Shelves in a storage rack are each 605 mm wide and hold two lots side by side. They hang from posts at both ends and need support in the middle, at three levels.

The middle post is a 40 mm square steel tube. Its front face is 155 mm behind the line through the lots' centres. The shelves' undersides are at 1615.2, 1975.2 and 2335.2 mm above the floor. Between the two lots each shelf has a solid finger, 97 mm wide and centred on the post, that ends 105 mm in front of that line. Openings for a lifting fork lie on both sides, so the support must stay under the finger.

Each middle support takes up to 300 N, acting on the lots' centre line. The three levels must agree closely, since they set how level the shelves hang. Make it for 60 a year.

I make all three supports as one comb, so that their spacing comes from the cutting machine and not from a welder's tape. It is laser cut from 4.76 mm S235 plate with no bends, welded flat to the side of the post, and coated with the frame.

The spine is 30 mm wide on the post's 40 mm side, which leaves an edge for the weld front and back. Each arm reaches 95 mm past the lots' centre line, so it stops 10 mm short of the finger's front.

The arms taper from 40 mm deep at the spine to 12 mm at the tip, following the bending moment. At the root, 300 N × 159 mm = 47.7 N·m on a section modulus of 4.76 × 40² / 6 = 1270 mm³ gives 38 MPa.

On edge, the plate is stiff where it carries and only 4.76 mm wide, so it stays well inside the 97 mm finger. All corners have 3 mm radii.

The model, in CadQuery:

```python
"""Front shelf comb."""

import cadquery as cq

DEPTH = 1850
BAR = 30
AISLE_Y = DEPTH / 2
RACK_TUBE = (40, 40, 3)
SHELF_T = 4.76
PORT_DATUM = 900
TIER_PITCH = 360
REACH = 700
TIERS = [PORT_DATUM + k * TIER_PITCH for k in range(5)]
CELL_Y = AISLE_Y - REACH
SHELF_BACK = BAR + RACK_TUBE[1] - CELL_Y
COMB_SPINE, COMB_TIP, COMB_DEPTHS = (SHELF_BACK - 34, SHELF_BACK - 4), 95, (40, 12)


def shelf_comb(tiers):
    """It is welded to the side of a post; each arm bears the finger between the two cells of a shelf."""
    (back, front), (root, tip), tops = COMB_SPINE, COMB_DEPTHS, [z - SHELF_T for z in TIERS[-tiers:]]
    arms = [corner for z in tops for corner in ((front, z - root), (COMB_TIP, z - tip), (COMB_TIP, z), (front, z))]
    return (
        cq.Workplane("YZ")
        .polyline([(back, tops[0] - root), *arms[:-1], (back, tops[-1])])
        .close()
        .extrude(SHELF_T)
        .edges("|X")
        .fillet(3)
    )


result = shelf_comb(3)
```
